This cross frame carries four pressure housings in a flooded underwater vehicle. Datum: centre plane (y) and keel line (z).

- Skin: lobes of radius 210 at (±260, 210) and (±260, 960), sides at y ±410, 12 mm clear; M6 30° above each upper lobe's middle.
- Rails: 45 mm square, M10, centred on y ±125, z 12–57 and 1113–1158.
- Housings: 320 mm diameter in 3 mm rubber, axes (±240, 235) and (±205, 650). They leave sideways. Separate outer clamps, split at each axis, are drawn inward by M8 bolts 191 mm above and below it.
- Aft face: a 19 mm deck plate, centred on z 349.5, M8 at y ±55.
- Fore face: a 19 mm web on the centre plane, M8 at z 150, 620 and 1000.
- Cable way: 200 × 76 at z 440.
- M12 foam rods: (±260, 890) and (±260, 1070).

Load: 4 kN in hoisting. Sea water. Three a year.

Nearly everything here is an outline in one plane, so the frame is a single laser-cut plate of 6061-T6, drilled and tapped in a jig. Apart from that jig, no tool has to be made for three a year.

The thickness of 19.05 mm comes from the edges: rails and clamps screw into them, and an M10 thread still has 4.5 mm of metal on each side. The plate ends at each housing's axis, leaving half-round seats of 163 mm radius, so a housing slides out once its clamp is off.

The upper seats leave a strip 84 mm wide between them. Near the web's screw at z 620 about 70 mm remains, and 4 kN there gives only 3 MPa of direct stress. Above the housings, two openings of 195 × 185 mm and two 124 mm holes take out metal that carries little. Rail notches have 0.4 mm of play, and the deck and web screws are countersunk to lie flush.

CAD program (FreeCAD, mm):

```python
"""Fore well frame."""

import math
import FreeCAD as App
import Part
from FreeCAD import Vector

POD_Y, POD_R = 260, 210  # four pods run along the hull's corners
UPPER_Z = 960
HEIGHT = UPPER_Z + POD_R
WALL = 6
PAD = 6
STAND_OFF = WALL + PAD
PLATE = 19.05
HALF = PLATE / 2
RAIL, RAIL_Y, RAIL_PLAY = 45, 125, 0.4
KEEL_TOP = STAND_OFF + RAIL
DECK_UNDER = HEIGHT - KEEL_TOP
WEB_SCREWS_Z = (150, 620, 1000)
TRUNK_Z = 440  # cable way between the housings
TIE_ROD, TIE_Z = 12, (890, 1070)
HOUSING_D = 320
LINER = 3
SEAT_R = HOUSING_D / 2 + LINER
BATTERY, ELECTRONICS = (240, 235), (205, 650)  # y and z of the housings' axes
CAP_SPLIT_Z, CAP_TOP_Z, CAP_BOLT_R = 445, 858, 191
RELEASE_DECK_Z = 340
RELEASE_DECK_W = 220
PITCH = {6: 1, 8: 1.25, 10: 1.5}
CLEARANCE = {8: 9, 12: 13.5}
SUNK_HEAD = 2.24  # ISO 10642
X, Y, Z = Vector(1, 0, 0), Vector(0, 1, 0), Vector(0, 0, 1)
SIDES = (-1, 1)
SHOULDER = 30


def tapped(size, at, along, depth):
    """A thread with its tap drill hole, which ends in a cone."""
    r = round(size - PITCH[size], 1) / 2
    deep = depth + 2.5 * PITCH[size]
    thread = Part.makeCylinder(size / 2, depth + 2, at - along * 2, along)
    core = Part.makeCylinder(r, deep, at, along)
    tip = Part.makeCone(r, 0, 0.6 * r, at + along * deep, along)
    return thread.multiFuse([core, tip])


def sunk(size, at, along, depth):
    """A clearance hole with a countersink."""
    r, mouth = CLEARANCE[size] / 2, SUNK_HEAD * size / 2
    head = Part.makeCone(mouth + 1, r, mouth - r + 1, at - along, along)
    return head.fuse(Part.makeCylinder(r, depth + 2, at, along))


def span(u, v, radius=0):
    """A rectangular opening between those limits in y and z."""
    box = Part.makeBox(2 * PLATE, abs(u[1] - u[0]), abs(v[1] - v[0]), Vector(-PLATE, min(u), min(v)))
    if radius:
        box = box.makeFillet(radius, [e for e in box.Edges if e.BoundBox.XLength > PLATE])
    return box


def circle(y, z, radius):
    return Part.makeCylinder(radius, 2 * PLATE, Vector(-PLATE, y, z), X)


def frame_screws(spots, way):
    """Flush M8 screws through a cross frame, into the edge of the plate that lies that way of it."""
    return [sunk(8, Vector(-way * HALF, y, z), X * way, PLATE) for y, z in spots]


def side_edges(side):
    """One side of the frame's outline, from the keel up to the deck."""

    def line(*points):
        return Part.makePolygon([Vector(-HALF, side * y, z) for y, z in points]).Edges

    def arc(*points):
        return [Part.Arc(*[Vector(-HALF, side * y, z) for y, z in points]).toShape()]

    (by, bz), (ey, ez) = BATTERY, ELECTRONICS
    r = POD_R - STAND_OFF
    cap_y = POD_Y + math.sqrt(r**2 - (UPPER_Z - CAP_TOP_Z) ** 2)
    return (
        line((by, STAND_OFF), (by, bz - SEAT_R))
        + arc((by, bz - SEAT_R), (by - SEAT_R, bz), (by, bz + SEAT_R))
        + line((by, bz + SEAT_R), (by, CAP_SPLIT_Z), (ey, CAP_SPLIT_Z), (ey, ez - SEAT_R))
        + arc((ey, ez - SEAT_R), (ey - SEAT_R, ez), (ey, ez + SEAT_R))
        + line((ey, ez + SEAT_R), (ey, CAP_TOP_Z), (cap_y, CAP_TOP_Z))
        + arc((cap_y, CAP_TOP_Z), (POD_Y + r, UPPER_Z), (POD_Y, UPPER_Z + r))
    )


def frame_outline():
    """The hull's section, open at the sides for the caps of the housings."""
    bottom, top = STAND_OFF, HEIGHT - STAND_OFF
    keel = Part.LineSegment(Vector(-HALF, -BATTERY[0], bottom), Vector(-HALF, BATTERY[0], bottom)).toShape()
    deck = Part.LineSegment(Vector(-HALF, POD_Y, top), Vector(-HALF, -POD_Y, top)).toShape()
    return Part.Face(Part.Wire([keel, *side_edges(1), deck, *reversed(side_edges(-1))]))


openings = [span((-100, 100), (TRUNK_Z - 38, TRUNK_Z + 38), 16)]
for side in SIDES:
    notch = side * RAIL_Y - (RAIL + RAIL_PLAY) / 2, side * RAIL_Y + (RAIL + RAIL_PLAY) / 2
    openings.append(span(notch, (-10, KEEL_TOP)))
    openings.append(span(notch, (DECK_UNDER, 2 * HEIGHT)))
    openings += [circle(side * POD_Y, z, CLEARANCE[TIE_ROD] / 2) for z in TIE_Z]
    openings.append(span((side * 30, side * 225), (880, 1065), 40))
    openings.append(circle(side * 340, UPPER_Z + 15, 62))

holes = []
for side in SIDES:
    # rails
    holes.append(tapped(10, Vector(0, side * RAIL_Y, KEEL_TOP), Z, 28))
    holes.append(tapped(10, Vector(0, side * RAIL_Y, DECK_UNDER), -Z, 28))
    # upper fairing
    angle = math.radians(SHOULDER)
    normal = Vector(0, side * math.cos(angle), math.sin(angle))
    holes.append(tapped(6, Vector(0, side * POD_Y, UPPER_Z) + normal * (POD_R - STAND_OFF), -normal, 16))
    # caps of the housings
    for y, z in (BATTERY, ELECTRONICS):
        holes += [tapped(8, Vector(0, side * y, z + end * CAP_BOLT_R), Y * -side, 23) for end in SIDES]
# webs and release deck
holes += frame_screws([(0, z) for z in WEB_SCREWS_Z], 1)
holes += frame_screws([(side * RELEASE_DECK_W / 4, RELEASE_DECK_Z + HALF) for side in SIDES], -1)

plate = frame_outline().extrude(X * PLATE)
result = plate.cut(openings).cut(holes).removeSplitter()
Part.show(result)
```
